This is the top of a low flat-pack television cabinet, and the one surface that is always in view. We need 2,000 a year. Measure from the middle of the front edge, at the underside.

- It covers the carcass: 800 mm to each side and 378.5 mm back.
- Five 18 mm uprights stand under it, centred at -791, -340, 289, 340 and 791 mm. Each top edge has 8 mm holes for cam bolts 44 and 316 mm back, and for 8 x 30 dowels 76 and 284 mm back.
- A 3 mm back sheet, 1574.4 mm wide, stands 369.5 mm back and reaches 5.2 mm above the underside.
- Three door latches hang below, centred at -453, -227 and 453 mm. Each has two 3.5 mm screws, 29 mm apart and 24 mm back, which go 13.5 mm into the wood.
- It carries 450 N anywhere between uprights, in a living room.

No fixing may show from above, so everything enters from the underside and stops inside the board. I use 18 mm MDF faced with oak-look paper, routed and bored from one side. The size of 1600 x 378.5 mm includes the edge band.

The widest gap between uprights is 611 mm. With 450 N in its middle, the stress is 450 × 611/4 over 20,400 mm³, about 3.4 N/mm², so 18 mm is strong enough.

Each upright gets two 5 mm holes for the cam bolts and two 8 mm holes for dowels, all 12 mm deep, which leaves 6 mm of board. The latch pilots are 14.5 mm deep and leave 3.5 mm. The back sheet enters a groove 3.5 mm wide and 6 mm deep. The groove stops about 10 mm short of each end, so it doesn't show from the side.

The part in FreeCAD (millimetres):

```python
"""Top."""

import FreeCAD as App
import Part
from FreeCAD import Vector

WIDTH = 1600
OVERALL_DEPTH = 400
BOARD = 18
PRESS_GAP = 3.5  # behind a shut door, as the push latch asks
DEPTH = OVERALL_DEPTH - BOARD - PRESS_GAP
INSIDE_W = WIDTH - 2 * BOARD
END_X = (WIDTH - BOARD) / 2
PILLAR_X = 340
PILLAR_W = 120
HINGE_PANEL_X = PILLAR_X - (PILLAR_W - BOARD) / 2  # flush with the right pillar's edge, for the centre door
UPRIGHT_XS = (-END_X, -PILLAR_X, HINGE_PANEL_X, PILLAR_X, END_X)
GROOVE_W = 3.5
GROOVE_DEPTH = 6
BACK_Y = DEPTH - BOARD / 2
GROOVE_END = INSIDE_W / 2 + GROOVE_DEPTH
LATCH_X = 53
LATCH_SCREW_Y = 24
LATCH_SCREW_PITCH = 29
LATCH_XS = (-PILLAR_X - PILLAR_W / 2 - LATCH_X, PILLAR_X + PILLAR_W / 2 + LATCH_X, PILLAR_W / 2 - PILLAR_X + LATCH_X)
BOLT_HOLE = 5
DOWEL_HOLE = 8
FACE_DEPTH = 12
SHORT_PILOT = 2.5
LATCH_PILOT_DEPTH = 14.5
CAM_YS = (44, 316)
DOWEL_YS = (76, 284)

bolts = [(x, y) for x in UPRIGHT_XS for y in CAM_YS]
dowels = [(x, y) for x in UPRIGHT_XS for y in DOWEL_YS]
latch_screws = [(x + side * LATCH_SCREW_PITCH / 2, LATCH_SCREW_Y) for x in LATCH_XS for side in (-1, 1)]

top = Part.makeBox(WIDTH, DEPTH, BOARD, Vector(-WIDTH / 2, 0, 0))

# Groove for the back
r = GROOVE_W / 2
front_left = Vector(-GROOVE_END, BACK_Y - r, 0)
front_right = Vector(GROOVE_END, BACK_Y - r, 0)
back_right = Vector(GROOVE_END, BACK_Y + r, 0)
back_left = Vector(-GROOVE_END, BACK_Y + r, 0)
outline = Part.Wire([
    Part.LineSegment(front_left, front_right).toShape(),
    Part.Arc(front_right, Vector(GROOVE_END + r, BACK_Y, 0), back_right).toShape(),
    Part.LineSegment(back_right, back_left).toShape(),
    Part.Arc(back_left, Vector(-GROOVE_END - r, BACK_Y, 0), front_left).toShape(),
])
groove = Part.Face(outline).extrude(Vector(0, 0, GROOVE_DEPTH))
top = top.cut(groove)

# Holes for bolts, dowels and latch screws in the underside
for points, d, depth in (
    (bolts, BOLT_HOLE, FACE_DEPTH),
    (dowels, DOWEL_HOLE, FACE_DEPTH),
    (latch_screws, SHORT_PILOT, LATCH_PILOT_DEPTH),
):
    top = top.cut([Part.makeCylinder(d / 2, depth, Vector(x, y, 0)) for x, y in points])

result = top
Part.show(result)
```
